Fifty a year are needed of a pull handle for the front of an 8 kg rack box, two to a box. It stands upright on a flat panel 116 mm high and is held from behind by two M4 screws, 76 mm apart, whose tips reach about 7 mm past the panel's face. Crews slide the box out of its case with it, in work gloves, so count on 80 N at the middle of the grip. Nothing in front of the panel limits its reach, but it shouldn't stick out more than 45 mm.

Gloved fingers need room and no sharp edges. I bend the handle from flat aluminium bar, 16 × 8 mm, with its edges rounded to 3.5 mm. A bent bar needs no joints, and its legs are thick enough to be tapped from the end.

The bar's middle line runs 34 mm out, so the handle reaches 38 mm and leaves 30 mm behind the grip. Between the legs there are 68 mm, enough for two or three gloved fingers. The bends have a middle radius of 12 mm, which is 8 mm inside, one thickness of the bar. That stretches the outside of the bend by 4/12, a third, and bar hardened to T6 would crack, so I bend 6063 in its annealed temper, O. The bent handles are then solution treated, quenched and aged to T6, before their legs are tapped.

With 80 N at mid-span the bending moment is at most 80 × 76/4 = 1,520 N·mm, and the stress stays under 20 MPa, where 6063-T6 yields at 170 MPa or more. Each leg has an M4 thread 11 mm deep, so the screws clamp before they bottom.

The part in CadQuery (millimetres):

```python
"""Handle. The panel's face is z = 0 and the grip lies toward +z; x runs up the panel."""

import cadquery as cq

PITCH = {3: 0.5, 4: 0.7, 5: 0.8, 6: 1.0, 8: 1.25, 10: 1.5, 12: 1.75}
TAP_DRILL = {3: 2.5, 4: 3.3, 5: 4.2, 6: 5.0, 8: 6.8, 10: 8.5, 12: 10.2}
TAP_RUN_OUT = 2.5  # pitches of drilled hole under a tap
POINT = 0.3  # height of a 118 degree drill point, in diameters
HANDLE_PITCH = 76
HANDLE_OUT = 38
HANDLE_W, HANDLE_T, HANDLE_EDGE, HANDLE_BEND, HANDLE_TAP = 16, 8, 3.5, 12, 11


def about_z(*points):
    """Solid turned from a half section through (diameter, z) points."""
    section = cq.Workplane("XZ").polyline([(d / 2, z) for d, z in points]).close()
    return section.revolve(360, (0, 0, 0), (0, 1, 0))


def drill_depth(size, depth):
    return round(depth + TAP_RUN_OUT * PITCH[size], 1)


def tapped(size, depth):
    """Tapped hole going up from z = 0."""
    core, bottom = TAP_DRILL[size], drill_depth(size, depth)
    return about_z((0, 0), (size, 0), (size, depth), (core, depth), (core, bottom), (0, bottom + POINT * core))


half, out = HANDLE_PITCH / 2, HANDLE_OUT - HANDLE_T / 2
path = (
    cq.Workplane("XZ")
    .moveTo(-half, 0)
    .lineTo(-half, out - HANDLE_BEND)
    .tangentArcPoint((HANDLE_BEND, HANDLE_BEND))
    .lineTo(half - HANDLE_BEND, out)
    .tangentArcPoint((HANDLE_BEND, -HANDLE_BEND))
    .lineTo(half, 0)
    .wire()
)
section = cq.Sketch().rect(HANDLE_T, HANDLE_W).vertices().fillet(HANDLE_EDGE)
handle = cq.Workplane("XY", origin=(-half, 0, 0)).placeSketch(section).sweep(path)
for x in (-half, half):
    handle = handle.cut(tapped(4, HANDLE_TAP).translate((x, 0, 0)))

result = handle
```
